The inner end of a foam wing needs a hard face that ties its tubes together, since the panel is slid on and off an aircraft for every hire and its end stands bare outdoors. The section has a 240 mm chord, is 27.4 mm thick with 6 mm of camber, and its trailing edge lies 12.5 mm below the leading edge. Aft of and above the leading edge, the rib meets a 13 mm main spar at 75 and 4.5 mm; a 6 mm pin at 162 and −3.5 mm; servo plugs, 7.9 × 2.6 mm, at 114 and 0.5 mm; a sliding tongue, 14 × 3 mm, centred at 94 and −1 mm; and a glued plate, 18 × 3 mm, at 94 and 2.3 mm. At 4 g the wing lifts 55 N, 60 mm aft of the leading edge. Each aircraft has two: 6,000 a year.

Lift acts 15 mm ahead of the main spar, so it twists the panel by 55 × 0.015 = 0.8 N m. Over the 87 mm between spar and pin that is about 10 N, which 3 mm plywood bears easily and foam would wear under.

The rib follows the wing's own section, so it glues flush to the end. Laser cutting places all the holes in one operation. Spar and pin holes have 0.25 mm of play for glue. The glued plate's slot has 0.1 mm all round, while the tongue's has 0.5 mm because it slides at every assembly; the two openings run into each other.

A 12 × 9 mm slot passes the servo plugs. Two more slots, 28 × 12 mm, open the rib ahead of the spar and ahead of the pin. Paint protects the face that stands bare when the wing is off.

CAD program (OpenSCAD, mm):

```openscad
// Root rib: x runs aft, y up and z through the plywood; the leading edge lies at x = -100, y = 305.5.

$fn = 96;

GLUE = 0.1; // room for glue round a bonded piece
PLY = 3;
CUT_PLAY = 0.25; // play of a tube in a laser-cut hole
MAIN_SPAR_D = 13;
JOINER_Y = -25;
JOINER_Z = 310;
PIN_D = 6;
PIN_Y = 62;
PIN_Z = 302;
TRAILING_EDGE = 3; // the thinnest edge that the beads fill
ROOT = [-100, 140, 305.5, 293, 26.5, 6]; // leading and trailing y, their z, thickness, camber
LEAD_Y = 14; // where the leads leave the root
LEAD_Z = 306;
LEAD_HOLE = [12, 9];
TONGUE_Y = -6;
TONGUE_Z = 303;
TONGUE_W = 14;
NUT_PLATE_Z = TONGUE_Z + PLY + 0.3; // the tongue slides in with play, and the screw bends it up to the plate
NUT_PLATE_W = 18;
CURVE_STEPS = 16; // facets between two points of the foil

// The point at the share f of the chord on the upper (1) or lower (-1) side of a NACA four-digit section.
function foil_point(row, f, side, edge = TRAILING_EDGE) =
    let (
        thick = row[4],
        camber = row[5],
        naca = 5 * thick * (0.2969 * sqrt(f) - 0.126 * f - 0.3516 * pow(f, 2)
            + 0.2843 * pow(f, 3) - 0.1036 * pow(f, 4)) + edge / 2 * f,
        // a thin section's nose is as blunt as its trailing edge
        half = max(naca, edge / 2 * min(1, 10 * sqrt(f))),
        bow = camber * (1 - pow((f - 0.4) / (f < 0.4 ? 0.4 : 0.6), 2))
    )
    [row[0] + f * (row[1] - row[0]), row[2] + f * (row[3] - row[2]) + bow + side * half];

// End slope of the cubic through four evenly spaced points.
function end_slope(a, b, c, d) = (-11 * a + 18 * b - 9 * c + 2 * d) / 6;

// Slopes of a smooth cubic spline: elimination forwards, then substitution backwards.
function weight(i) = i == 0 ? 0 : 1 / (4 - weight(i - 1));
function reduced(p, i) =
    i == 0 ? end_slope(p[0], p[1], p[2], p[3])
           : (3 * (p[i + 1] - p[i - 1]) - reduced(p, i - 1)) * weight(i);
function slope(p, i) =
    let (n = len(p) - 1)
    i == n ? -end_slope(p[n], p[n - 1], p[n - 2], p[n - 3])
           : reduced(p, i) - weight(i) * slope(p, i + 1);

function hermite(a, b, u, v, t) =
    (2 * pow(t, 3) - 3 * pow(t, 2) + 1) * a
    + (3 * pow(t, 2) - 2 * pow(t, 3)) * b
    + (pow(t, 3) - 2 * pow(t, 2) + t) * u
    + (pow(t, 3) - pow(t, 2)) * v;

function curve(p) =
    let (n = len(p) - 1, m = [for (i = [0:n]) slope(p, i)])
    [
        for (i = [0:n - 1], k = [0:CURVE_STEPS - 1])
            hermite(p[i], p[i + 1], m[i], m[i + 1], k / CURVE_STEPS),
        p[n]
    ];

module foil(row) {
    polygon(curve([for (k = [-10:10]) foil_point(row, pow(k / 10, 2), k < 0 ? -1 : 1)]));
}

module slot(length, width) {
    hull()
        for (side = [-1, 1])
            translate([side * (length - width) / 2, 0])
                circle(d = width);
}

linear_extrude(PLY)
    difference() {
        foil(ROOT);
        translate([JOINER_Y, JOINER_Z])
            circle(d = MAIN_SPAR_D + CUT_PLAY);
        translate([PIN_Y, PIN_Z])
            circle(d = PIN_D + CUT_PLAY);
        translate([LEAD_Y, LEAD_Z])
            slot(LEAD_HOLE[0], LEAD_HOLE[1]);
        translate([TONGUE_Y, NUT_PLATE_Z + PLY / 2])
            square([NUT_PLATE_W + 2 * GLUE, PLY + 2 * GLUE], center = true);
        translate([TONGUE_Y, TONGUE_Z + PLY / 2])
            square([TONGUE_W + 1, PLY + 1], center = true);
        for (at = [[-60, 306.5], [39, 303.7]])
            translate(at)
                slot(28, 12);
    }
```
